At a field robot's right rear corner, soil from the tyre flies in beside a curved sheet that hangs behind the frame. A flap on the side rail has to close that gap.

Distances are from the rail's rear end, heights from its top.

- The rail's outer face has M5 threads 10 and 33 mm ahead of the end, 15 mm down.
- The tyre's inner face runs 14 mm outboard of the rail.
- A leg plate crosses the flap's plane from 42 mm ahead of the end forwards. Its top is 37 mm down. Against its front lies a cross beam, from 50 mm ahead of the end, with its top 30 mm down.
- The curved sheet drops straight for 85 mm, then bends rearward with a radius of 190 mm. The flap follows its upper part.
- It reaches no further back than 215 mm and no lower than 445 mm.
- It must bend when it hits a clod. 20 a year.

There are only 14 mm between rail and tyre, so the flap has to be flat and thin. I cut it from 1.5 mm white polypropylene sheet. It flexes on a clod and returns, and with its screw heads it takes about 4 mm of the gap.

The outline does the rest. The rear edge runs straight down and then follows the hanging sheet's curve. Below that, the flap trails back as a tail to 170 mm behind the rail, ending 415 mm down.

The front edge is stepped. At the top a short tongue reaches 44 mm forward, so that both screws have material round them. It stops 33 mm down, above the leg plate, and ends 6 mm short of the cross beam. Below it the edge steps back to 33 mm and passes the plate with 9 mm to spare.

Corners are rounded to 3 mm, and the two holes are 5.5 mm.

CAD program (CadQuery, mm):

```python
"""Side flap.

x runs forward from the robot's middle and y up from the ground: the rail's rear end is at x = -530, its top at y = 645.
"""

import cadquery as cq

CLEAR = {3: 3.4, 4: 4.5, 5: 5.5, 6: 6.6, 8: 9, 10: 11}
BEAM_H = 60
BEAM_Z = 585
TUBE = 30
BEAM_TOP = BEAM_Z + BEAM_H / 2
RAIL_Z = BEAM_TOP + TUBE / 2
SKIRT_T, SKIRT_TOP = 1.5, 643
FLAP_OUTLINE = [(-486, SKIRT_TOP), (-530, SKIRT_TOP), (-531, 560), (-549, 486), (-590, 415), (-631, 377), (-700, 265), (-653, 230), (-561, 365),
                (-497, 380), (-497, 612), (-486, 612)]
FLAP_SCREW_X = (-520, -497)


flap = (
    cq.Workplane("XY")
    .workplane(offset=-SKIRT_T / 2)
    .polyline(FLAP_OUTLINE)
    .close()
    .extrude(SKIRT_T)
    .edges("|Z")
    .fillet(3)
    .faces(">Z")
    .workplane(origin=(0, 0, 0))
    .pushPoints([(x, RAIL_Z) for x in FLAP_SCREW_X])
    .hole(CLEAR[5])
)

result = flap
```
